- Joins a small suction fan's impeller to its motor shaft.
- The shaft is 4 mm steel and steps down to 3 mm for its last 7.5 mm. That shoulder is the datum and sets the impeller's height.
- The impeller is glass-filled nylon, 74 mm across; its upper face is level with the shoulder.
- It turns at 20,000 rpm with up to 0.02 N m, and 0.04 N m while it runs up. It must not creep along the shaft or work loose.
- Damp air enters round it through a 24 mm eye, so it should block little of that.
- 50,000 a year.

Nylon pressed straight on a 3 mm shaft would relax and creep, so the grip on the steel should be metal. I turn a bush 6.35 mm across from brass bar in one chucking, 7.5 mm long to use the whole stepped end.

Its bore is 2.97 mm. The 0.03 mm of interference stretches the bore by 1%, which is past the brass's yield, and the run-up torque of 0.04 N m needs only about 3 MPa of contact pressure. The brass begins to yield at about 0.009 mm of interference. A fit that stays well below that, with 0.006 mm, could come out loose: a reamed bore may be 0.003 mm over its size and a ground shaft 0.004 mm under. From 0.03 mm the same errors leave 0.023 mm. The brass can stretch several times 1% before it breaks, and once yielded it still presses with over 100 MPa, thirty times what is needed. So I let it yield, and a few thousandths of a millimetre in bore or shaft don't matter. Pressing the bush on can take 2 kN (250 MPa on 71 mm² at a friction of 0.12), so the shaft's far end must be backed, or the motor's ball bearings would take that push. A 0.2 mm chamfer leads the shaft in, and the face round it stops on the shoulder.

The impeller is moulded round the outside. Knurling carries the torque there. A groove 2 mm wide and 5 mm across fills with nylon and locks it lengthwise, with 1 mm of brass left under it.

CAD program (CadQuery, mm):

```python
"""Impeller hub. z = 0 is its face at the shaft's free end; the shaft's shoulder is at z = 7.5."""

import cadquery as cq

FAN_END_D = 3
HUB_D, HUB_L, HUB_BORE, HUB_GROOVE_D, HUB_GROOVE_W = 6.35, 7.5, FAN_END_D - 0.03, 5, 2


def hub_outside(z):
    """The knurled outside of the impeller's hub with its locking groove, from z upward."""
    low, high = z + (HUB_L - HUB_GROOVE_W) / 2, z + (HUB_L + HUB_GROOVE_W) / 2
    return [(HUB_D / 2, z), (HUB_D / 2, low), (HUB_GROOVE_D / 2, low), (HUB_GROOVE_D / 2, high), (HUB_D / 2, high), (HUB_D / 2, z + HUB_L)]


hub = (
    cq.Workplane("XZ")
    .polyline([(HUB_BORE / 2, 0), *hub_outside(0), (HUB_BORE / 2 + 0.2, HUB_L), (HUB_BORE / 2, HUB_L - 0.2)])
    .close()
    .revolve(360, (0, 0), (0, 1))
)

result = hub
```
